Please design the mount between a pusher motor and the plywood firewall of a drone. All sizes are from the motor's axis. The motor has a 46 mm base with four M4 threads on a 35 mm circle, and above the base a turning bell of 63 mm. The firewall is 6 mm thick, with a 56 mm hole in the middle and four M4 nuts on an 80 mm circle. Both sets of threads stand at 45° to the vertical. The motor's leads leave its base toward the firewall and go through the 56 mm hole: three thick ones side by side, 20 mm above the axis, and the thin ones of its index sensor 20 mm to one side. The firewall also has 14 mm holes, 44 mm above and below the axis. Leads and holes must stay free. Thrust is 72 N toward the firewall and peak torque 2.5 N m, with steady vibration. The mount is outdoors and comes off for service. 120 a year.

The motor's screws must go in from the front, and the firewall's from behind, past the bell. Two bolt circles on one flat plate solve this. The inner heads sit in the firewall's 56 mm hole. The outer heads, 7 mm wide on the 80 mm circle, clear the bell by 5 mm.

A full disc would cover the leads and the 14 mm holes, so I use a cross: two 14 mm wide arms at 45° with a 28 mm centre. The leads pass between the arms. All eight screw holes are 4.5 mm, and there is a 12 mm hole in the middle.

It is 3 mm 6061-T6, laser-cut, tumbled and anodised for outdoor use. Each half of an arm carries 18 N from the motor screw to the edge of the firewall's hole, 10.5 mm away. That gives 18 x 10.5 / (14 x 3² / 6) = 9 MPa. The low stress is welcome under vibration.

The model, in FreeCAD:

```python
"""Cross plate."""

import math
import FreeCAD as App
import Part
from FreeCAD import Vector

MOTOR_PCD = 35
CROSS_PCD = 80
CROSS_THICK = 3


def bolt_circle(d):
    return [(u * d / math.sqrt(8), v * d / math.sqrt(8)) for u in (-1, 1) for v in (-1, 1)]


def plate(wire, thick):
    """A flat piece, half its thickness to each side of its sketch."""
    flat = Part.Face(wire).extrude(Vector(0, 0, thick))
    flat.translate(Vector(0, 0, -thick / 2))
    return flat


def slot(length, width):
    """A slot outline along x, its length taken between the arc centres."""
    x, r = length / 2, width / 2
    return Part.Wire([
        Part.LineSegment(Vector(-x, -r, 0), Vector(x, -r, 0)).toShape(),
        Part.Arc(Vector(x, -r, 0), Vector(x + r, 0, 0), Vector(x, r, 0)).toShape(),
        Part.LineSegment(Vector(x, r, 0), Vector(-x, r, 0)).toShape(),
        Part.Arc(Vector(-x, r, 0), Vector(-x - r, 0, 0), Vector(-x, -r, 0)).toShape(),
    ])


def holes(points, d):
    return [Part.makeCylinder(d / 2, CROSS_THICK + 2, Vector(x, y, -CROSS_THICK / 2 - 1))
            for x, y in points]


# The cross is built along x and y, then turned onto the diagonals
hub = plate(Part.Wire([Part.makeCircle(14)]), CROSS_THICK)
arm = plate(slot(CROSS_PCD, 14), CROSS_THICK)
other_arm = arm.rotated(Vector(0, 0, 0), Vector(0, 0, 1), 90)
cross = hub.multiFuse([arm, other_arm]).removeSplitter()
cross = cross.rotated(Vector(0, 0, 0), Vector(0, 0, 1), 45)

drills = holes(bolt_circle(MOTOR_PCD) + bolt_circle(CROSS_PCD), 4.5)
drills += holes([(0, 0)], 12)

result = cross.cut(drills)
Part.show(result)
```
